A dial caliper's needle needs a second gear path that pushes back against the first, to take up backlash. You have the wheel in that path. It turns freely on a 1.57 mm steel journal and is pushed round by a light coil spring.

- It meshes with an 11-tooth pinion, module 0.3, 20°, profile shift +0.35, 9.00 mm away. The wheel must turn 11/49 as fast.
- Between the plate below and the disc above there is 1.08 mm.
- The spring is 0.2 mm wire, coiled at 3 mm mean radius above the wheel. Its end points straight down at (3.0, -0.3) from the axis, with a tooth centred on +x.
- A 0.55 mm pin at (1.17, 1.24) holds the wheel while the spring is wound.

The spring gives 0.7 N mm. We need 30,000 a year.

The ratio asks for 49 teeth. The pinion's teeth are shifted out by 0.35 module, so I shift the wheel's in by the same amount. That keeps the centres at 0.3 x (49 + 11) / 2 = 9.00 mm and makes the wheel 15.1 mm across.

At 1 mm thick it has 0.08 mm of end freedom. The load is light: 0.7 N mm at 7.35 mm radius is 0.1 N on a tooth. C260 brass is strong enough and runs well on the steel journal.

The bore is 1.6 mm, 0.03 mm over the journal. It is finished before the teeth are hobbed, so that they run true to it.

Two small holes go through. One of 0.5 mm takes the spring's end, and one of 0.6 mm takes the setting pin. The pin's hole leaves 0.6 mm of metal to the bore.

The part in CadQuery (millimetres):

```python
"""Sprung wheel."""

from math import acos, atan2, cos, degrees, pi, radians, sin, sqrt, tan
import cadquery as cq

TENTH = 2.54
CHANNEL_HIGH = 4.5
MODULE, PRESSURE, SHIFT, BACKLASH = 0.3, 20, 0.35, 0.02
PINION_Z, WHEEL_Z, CENTRE_Z = 12, 49, 11
PITCH = TENTH * WHEEL_Z / CENTRE_Z / PINION_Z
RACK_W = 2.8
JOURNAL_BORE = 1.6
PINION_R = PITCH * PINION_Z / (2 * pi)
CENTRES = MODULE * (WHEEL_Z + CENTRE_Z) / 2
PITCH_LINE = CHANNEL_HIGH - RACK_W + MODULE
ARBOR_Y = PITCH_LINE - SHIFT * MODULE - PINION_R
ARBOR_X = sqrt(CENTRES**2 - ARBOR_Y**2)
WHEEL_T = 1
COIL_R = 3
HOOK_R = 0.3
HOOK_HOLE = 0.5
SETTING_R, SETTING_HOLE = 1.7, 0.6  # the setting pin's hole: its distance from the axis, and its diameter


def polar(r, angle):
    return r * cos(angle), r * sin(angle)


def wheel_turn(x):
    line = degrees(atan2(ARBOR_Y, x))
    return line + 180 + (180 + line * CENTRE_Z) / WHEEL_Z


WHEEL_SETTING = polar(SETTING_R, radians(90 - wheel_turn(-ARBOR_X)))


def gear(teeth, shift):
    """An involute outline, with a tooth on +x."""
    pressure, r = radians(PRESSURE), MODULE * teeth / 2
    base, root, tip = r * cos(pressure), r + MODULE * (shift - 1.25), r + MODULE * (shift + 1)
    involute = lambda a: tan(a) - a
    half = lambda at: (MODULE * (pi / 2 + 2 * shift * tan(pressure)) - BACKLASH) / (2 * r) + involute(pressure) - involute(acos(base / at))
    middle = (base + tip) / 2
    outline = cq.Workplane("XY").moveTo(*polar(root, -half(base)))
    for a in (2 * pi * k / teeth for k in range(teeth)):
        outline = (
            outline.lineTo(*polar(base, a - half(base)))
            .threePointArc(polar(middle, a - half(middle)), polar(tip, a - half(tip)))
            .threePointArc(polar(tip, a), polar(tip, a + half(tip)))
            .threePointArc(polar(middle, a + half(middle)), polar(base, a + half(base)))
            .lineTo(*polar(root, a + half(base)))
            .threePointArc(polar(root, a + pi / teeth), polar(root, a + 2 * pi / teeth - half(base)))
        )
    return outline.close()


wheel = (
    gear(WHEEL_Z, -SHIFT)
    .extrude(WHEEL_T)
    .faces(">Z")
    .workplane(origin=(0, 0, 0))
    .hole(JOURNAL_BORE)
    .pushPoints([(COIL_R, -HOOK_R)])
    .hole(HOOK_HOLE)
    .pushPoints([WHEEL_SETTING])
    .hole(SETTING_HOLE)
)

result = wheel
```
